This is the upper skin of one side of a simulator's screen shroud, 40 a year. Datum: a truss's centre line, at mid-height of the slotted rail behind the skin, whose two M8 grooves run 20 mm above and below. The truss clamps the skin there with M8 at ±11 mm along, in both grooves. Ahead, at 321 mm, it meets the front skin at 60°, with the same profile: upright to 101 mm high, then leaning in 18° to 199 mm, then a level rim. A strap joins them with two M5, at heights of 122 and 177 mm. Backward there is 400 mm of room. The lower skin's edge steps between 45 mm below and 45 mm above the datum. Screen clips need pairs of M5 threads in the rim, at 360 mm back and 225 mm ahead.

The skin rides high on the moving cockpit, so weight counts. In 3 mm 5052-H32 it is about 1.3 kg, where steel would be 3.7 kg. It is laser cut, bent twice along its length and powder coated.

It is 702.5 mm long. The front end stops 2.5 mm short of the seam, and there the sloping face and rim are mitred to meet the front skin; the back end is square. The rim is 36 mm deep, enough for the clips' tapped holes, 21 mm in from the outer corner of its bend and 15 mm from its free edge.

The lower edge follows the other skin's steps with a small gap. Its tabs reach down past both grooves of the rail, so the truss's four screws all pass through this one skin. Three upright slots take more M8 screws, in either groove. Two windows, 68 mm wide, are cut in the sloping face.

CAD program (build123d, mm):

```python
"""Left wing upper."""

import math
from build123d import *

CLEARANCE = {3: 3.4, 4: 4.5, 5: 5.5, 6: 6.6, 8: 9, 10: 11, 12: 13.5}
BEND_RADIUS = {2: 2, 3: 4, 4: 4, 6: 8}  # inside, by thickness
THIN = 2
SHEET = 3
PLATE = 4
X, Y, Z = Vector(1, 0, 0), Vector(0, 1, 0), Vector(0, 0, 1)
HERE = Location()
BOTH = (1, -1)
UPWARD = (Align.CENTER, Align.CENTER, Align.MIN)


def sin(a):
    return math.sin(math.radians(a))


def cos(a):
    return math.cos(math.radians(a))


def tan(a):
    return math.tan(math.radians(a))


def way(bearing, rise=0):
    return Vector(cos(bearing) * cos(rise), sin(bearing) * cos(rise), sin(rise))


def grid(xs, ys):
    return [(x, y) for x in xs for y in ys]


def facing(origin, normal, along=None):
    """The plane through origin with that normal; its x axis lies as near to along as it can."""
    normal = Vector(normal).normalized()
    along = Vector(along) if along is not None else (X if abs(normal.X) < 0.9 else Y)
    return Plane(origin, x_dir=along - normal * along.dot(normal), z_dir=normal)


def level(z, up=1):
    return facing((0, 0, z), Z * up)


def point(place, p):
    return (place * Pos(Vector(p))).position


def heading(place, v):
    return point(place, v) - place.position


def on(plane, points):
    return [plane.location * Pos(x, y) for x, y in points]


def toward(normal, *points):
    return [facing(p, normal).location for p in points]


def outline(points, r=0):
    """A polygon with corners of radius r; a third number is that corner's own radius."""
    with BuildSketch() as sketch:
        Polygon(*[p[:2] for p in points], align=None)
        for x, y, *own in points:
            if radius := (own or [r])[0]:
                fillet(sketch.vertices().sort_by_distance((x, y, 0))[0], radius)
    return sketch.sketch


def oblong(x0, y0, x1, y1, r=0):
    return outline([(x0, y0), (x1, y0), (x1, y1), (x0, y1)], r)


def slot(a, b, width):
    with BuildSketch() as sketch:
        SlotCenterPoint(((a[0] + b[0]) / 2, (a[1] + b[1]) / 2), b, width)
    return sketch.sketch


def wall(plane, t, sketch):
    """Sheet or plate on the plane, t thick along its normal."""
    extrude((plane * sketch).faces(), t, dir=plane.z_dir)


def pocket(plane, depth, *sketches):
    extrude([f for s in sketches for f in (plane * s).faces()], depth, dir=plane.z_dir, mode=Mode.SUBTRACT)


def pierce(plane, t, *sketches):
    pocket(plane.offset(-0.2), t + 0.4, *sketches)


def folded(plane, a, b, angle):
    """The plane of a flange on the edge a to b, which has the sheet on its left: origin at b, x toward a, y along the flange."""
    start, end = plane.from_local_coords(b), plane.from_local_coords(a)
    along = (end - start).normalized()
    return Plane(start, x_dir=along, z_dir=plane.z_dir.rotate(Axis((0, 0, 0), along), angle))


def flange(plane, t, a, b, angle, leg, r=None, ends=(60, 60)):
    """Bends a flange on to the edge a to b. leg is its depth from the sharp corner, or its sketch; ends is how far the edge is cut back beside it."""
    r, length = r or BEND_RADIUS[t], math.dist(a, b)
    unbent, bent = folded(plane, a, b, 0), folded(plane, a, b, angle)
    back = (r + t * (angle > 0)) * tan(abs(angle) / 2)
    if isinstance(leg, (int, float)):
        leg = outline([(0, 0), (length, 0), (length, leg, t), (0, leg, t)])
    pierce(unbent, t, oblong(-ends[0], -back, length + ends[1], 1))
    section = Plane(unbent.from_local_coords((0, -back, t)), x_dir=unbent.x_dir, z_dir=unbent.y_dir) * oblong(0, 0, length, t)
    axis = Axis(unbent.from_local_coords((0, -back, t + r if angle > 0 else -r)), unbent.x_dir * math.copysign(1, angle))
    revolve(section.faces(), axis, abs(angle))
    wall(bent, t, leg - oblong(-3000, -3000, 3000, back))
    return bent


def bores(places, d, start, end):
    """Holes under each place, from start to end below it."""
    with Locations(*[p * Pos(0, 0, -end) for p in places]):
        Cylinder(d / 2, end - start, align=UPWARD, mode=Mode.SUBTRACT)


class Screws:
    """A pattern of like screws. Each place is the seat of a head, with the shank along -z; grip is what lies between the head and a nut or a profile."""

    def __init__(self, kind, d, length, places, grip=None):
        self.kind, self.d, self.length, self.places, self.grip = kind, d, length, list(places), grip
        self.name = f"{kind} screw M{d}x{length}"

    def at(self, *frames):
        return Screws(self.kind, self.d, self.length, [f * p for f in frames for p in self.places], self.grip)

    def only(self, *which):
        return Screws(self.kind, self.d, self.length, [self.places[k] for k in which], self.grip)


def clear(*patterns):
    for s in patterns:
        bores(s.places, CLEARANCE[s.d], -0.2, s.length + 0.2)


def tap(*patterns, beyond=3):
    """Tapped holes that run through."""
    for s in patterns:
        bores(s.places, s.d, -0.2, s.length + beyond)


NODE_BEARINGS = (-30, 90, 210)  # the base's long sides, and the cockpit's nodes
LONGS = [Rot(0, 0, a) for a in NODE_BEARINGS]
ARM_HALF = 164
ARM_SPLAY = 6
SIDE = facing((0, ARM_HALF, 0), way(-90 - ARM_SPLAY), way(-ARM_SPLAY))  # the outer skin of the side at +y; x runs outward, y up


def side_screws(s, spots, out=0):
    """Seats on the outside of the side plate at s x y, at (along, up)."""
    points = [SIDE.from_local_coords((u, z, -out)) for u, z in spots]
    return toward(way(s * (90 - ARM_SPLAY)), *[(p.X, s * p.Y, p.Z) for p in points])


SHOE_U = 495
PROFILE = 40
FRONT_ARMS = {1: LONGS[0], -1: LONGS[2]}  # the front side plate of each lies at -s


def front_frame(s, u, out=0):
    """A frame on the floor under a front side plate, with x square to the plate."""
    seat = FRONT_ARMS[s] * side_screws(-s, [(u, 0)], out)[0]
    return facing(seat.position, Z, heading(seat, Z)).location


SHROUD_Z, SHROUD_R, SHROUD_HALF, WING_LONG, WING_TURN = 1515, 621, 434, 705, 60
FACE_HIGH, SLOPE_LONG, SLOPE_LEAN, BRIM, SEAM_GAP = 101, 103, 18, 36, 2.5
WING_R = SHROUD_HALF * sin(WING_TURN) + SHROUD_R * cos(WING_TURN)
WING_SEAM = SHROUD_R * sin(WING_TURN) - SHROUD_HALF * cos(WING_TURN)
MITRE = tan(WING_TURN / 2)
SHROUD_TOP = FACE_HIGH + SLOPE_LONG * cos(SLOPE_LEAN)
PANELS = {k: Rot(0, 0, -90 + WING_TURN * k) * Pos(WING_R if k else SHROUD_R, 0, SHROUD_Z) for k in (-1, 0, 1)}
PANEL_ENDS = {-1: (WING_SEAM - WING_LONG, WING_SEAM), 0: (-SHROUD_HALF, SHROUD_HALF), 1: (-WING_SEAM, WING_LONG - WING_SEAM)}
CLIP_Y = {-1: (-360, 225), 0: (-282, 282), 1: (-225, 360)}
SLOT_Z = PROFILE / 2
FRONT_TRUSSES = {s: front_frame(s, SHOE_U) for s in BOTH}


def head_reach(out):
    """How far along the right front truss its plate at y = out meets the shroud."""
    return (-SHROUD_R - point(FRONT_TRUSSES[1], (0, out, 0)).Y) / heading(FRONT_TRUSSES[1], X).Y


FRONT_HEAD_Y = point(FRONT_TRUSSES[1], (head_reach(0), 0, 0)).X


def through_panel(ys, zs, out):
    grip = SHEET + out
    return Screws("Button", 8, 11 + grip, toward(X, *[(out, y, z) for y, z in grid(ys, zs)]), grip=grip)


HEAD_COLUMNS = {-1: [-11, 11], 0: [s * FRONT_HEAD_Y + v for s in BOTH for v in (-16 * s, 6 * s)], 1: [-11, 11]}
WING_JOINT = [(WING_SEAM - WING_LONG, -45), (-277, -45), (-245, 45), (-50, 45), (-50, -42), (183, -42), (214, 45), (276, 45), (305, 0), (WING_SEAM - SEAM_GAP, 0)]
WING_SLOTS, WING_SLOT_HALF, WING_WINDOW = {1: (-350, -313, 136), -1: (-213, -178, 250)}, 28, (-160, -80, -50, 46)
HEAD_RAIL_SCREWS = {k: through_panel(HEAD_COLUMNS[k], (-SLOT_Z, SLOT_Z), PLATE) for k in PANELS}
PANEL_SCREWS = {k: Screws("Button", 8, 11 + SHEET, toward(X, *[(0, -k * y, up * SLOT_Z) for up in BOTH for y in WING_SLOTS[up]]), grip=SHEET) for k in BOTH}
CENTRE_SLOTS = (-152, -86, 86, 152)
PANEL_SCREWS[0] = through_panel(CENTRE_SLOTS[1:3], (-SLOT_Z, SLOT_Z), 0)
SEAMS = {s: Pos(s * SHROUD_HALF, -SHROUD_R, SHROUD_Z) * Rot(0, 0, -90 + s * WING_TURN / 2) for s in BOTH}  # x points outward
OVER = Rot(180, 0, 0)  # the lower half of the shroud is the upper half turned over


def from_seam(along, deep, s):
    """In a seam's frame: the point along the panel at s x y, and deep inside its skin."""
    return -along * sin(WING_TURN / 2) - deep * cos(WING_TURN / 2), s * (along * cos(WING_TURN / 2) - deep * sin(WING_TURN / 2))


def seam_slope(s):
    """The outer skin of the upper slope at s x y of a seam: x along the panel, away from the seam."""
    return facing((0, 0, FACE_HIGH), way(s * WING_TURN / 2, SLOPE_LEAN), (*from_seam(1, 0, s), 0))


STRAP_SCREWS = Screws("Button", 5, 8, [p for s in BOTH for p in on(seam_slope(s), [(20 + v * sin(SLOPE_LEAN) * MITRE, s * v) for v in (22, 80)])])
BRIM_X = -SLOPE_LONG * sin(SLOPE_LEAN)
CLIP_SCREWS = Screws("Button", 5, 8, on(level(SHROUD_TOP + SHEET), [(BRIM_X - 21, s * 11) for s in BOTH]))
LOWER_SLOPE = facing((0, 0, -FACE_HIGH), way(0, -SLOPE_LEAN), -Y)  # x across, y down the slope
CLAMP_SCREWS = Screws("Button", 5, 8, toward(X, *[(0, y, z) for y, z in grid((-290, 290), (-90, 60))]) + on(LOWER_SLOPE, grid((-386, -290, 290, 386), (22,))))  # for the screens' cable clamps
HATCH_HALF = 86
HATCH_SCREWS = Screws("Button", 4, 6, on(LOWER_SLOPE.offset(THIN), grid((10 - HATCH_HALF, HATCH_HALF - 10), (24, 84))))
HONEYCOMB_OUT = 28
HONEYCOMB_HALF = 175
STANDOFFS = grid((-HONEYCOMB_HALF, HONEYCOMB_HALF), (-76, 76))
HONEYCOMB_SCREWS = Screws("Button", 6, 40, toward(-X, *[(-SHEET, y, z) for y, z in STANDOFFS]), grip=HONEYCOMB_OUT + THIN + SHEET)
k = -1
up = 1

face = facing((0, 0, 0), -X, -Y * up)
ends = sorted((-up * (y - s * SEAM_GAP * (k != s)), k != s) for s, y in zip((-1, 1), PANEL_ENDS[k]))
(x0, cut0), (x1, cut1) = ends
long, lean, brim = x1 - x0, SLOPE_LONG * sin(SLOPE_LEAN) * MITRE + 1.5, BRIM * MITRE - 1.5
u0, u1 = lean * cut0, long - lean * cut1
slope_edge = [(0, 0), (long, 0), *[(long, 3), (u1, SLOPE_LONG - 6)] * cut1, (u1, SLOPE_LONG), (u0, SLOPE_LONG), *[(u0, SLOPE_LONG - 6), (0, 3)] * cut0]
brim_edge = [(0, 0), (u1 - u0, 0), *[(u1 - u0, 6)] * cut1, (u1 - u0 - brim * cut1, BRIM), (brim * cut0, BRIM), *[(0, 6)] * cut0]
window = [(-34, 20), (34, 20), (34, -4), (23, -22), (-23, -22), (-34, -4)]
here, hand = PANELS[k].inverse(), up * k
joint = [(hand * y + 0.3 * k * (y == WING_WINDOW[2]), up * z + 0.3) for y, z in WING_JOINT][::hand] if k else [(x0, 0.3), (x1, 0.3)]
with BuildPart() as panel:
    wall(face, SHEET, outline([*joint, (x1, FACE_HIGH), (x0, FACE_HIGH)]))
    slope = flange(face, SHEET, (x1, FACE_HIGH), (x0, FACE_HIGH), SLOPE_LEAN, outline(slope_edge))
    flange(slope, SHEET, (u1, SLOPE_LONG), (u0, SLOPE_LONG), 90 - SLOPE_LEAN, outline(brim_edge))
    pierce(slope, SHEET, *[Pos(u, 66) * outline(window, 5) for u in (116 if not k else 104 if cut0 else 72, long - (116 if not k else 104 if cut1 else 72))])
    if up < 0:  # windows for the screens' cables, and slits for their ties
        pierce(face, SHEET, *[oblong(x - 43, 48 if k else 42, x + 43, 86, 3) for x in ([0] if k else [-FRONT_HEAD_Y, 0, FRONT_HEAD_Y])])
        pierce(face, SHEET, *[slot((x - 4, y), (x + 4, y), 3) for x, y in grid([hand * v for v in ((-175, 75, 185, 290) if k else ())] or (-365, -128, 128, 365), (68, 86))])
        pierce(LOWER_SLOPE.offset(-SHEET), SHEET, oblong(20 - HATCH_HALF, 30, HATCH_HALF - 20, 80, 5), *[slot((x - 4, y), (x + 4, y), 3) for x, y in grid((-112, 112), (70, 88))])
        tap(HATCH_SCREWS)
    if k:
        pierce(face, SHEET, *[slot((hand * y, -WING_SLOT_HALF), (hand * y, WING_SLOT_HALF), CLEARANCE[8]) for y in WING_SLOTS[up]])
    else:
        clear(HONEYCOMB_SCREWS, PANEL_SCREWS[k])
        tap(CLAMP_SCREWS)
    if not k and up < 0:
        pierce(face, SHEET, *[slot((y, SLOT_Z - 6), (y, PROFILE + 4), CLEARANCE[8]) for y in CENTRE_SLOTS])
    if k and up < 0:
        y0, z0, y1, z1 = WING_WINDOW
        pierce(face, SHEET, oblong(hand * y0, -z0, hand * y1, -z1))
    clear(HEAD_RAIL_SCREWS[k], *[STRAP_SCREWS.at(here * SEAMS[s] * turn) for s in BOTH if k != -s for turn in (HERE, OVER)])
    tap(CLIP_SCREWS.at(*[Pos(0, y) * turn for y in CLIP_Y[k] for turn in (HERE, OVER)]))

result = panel.part
```
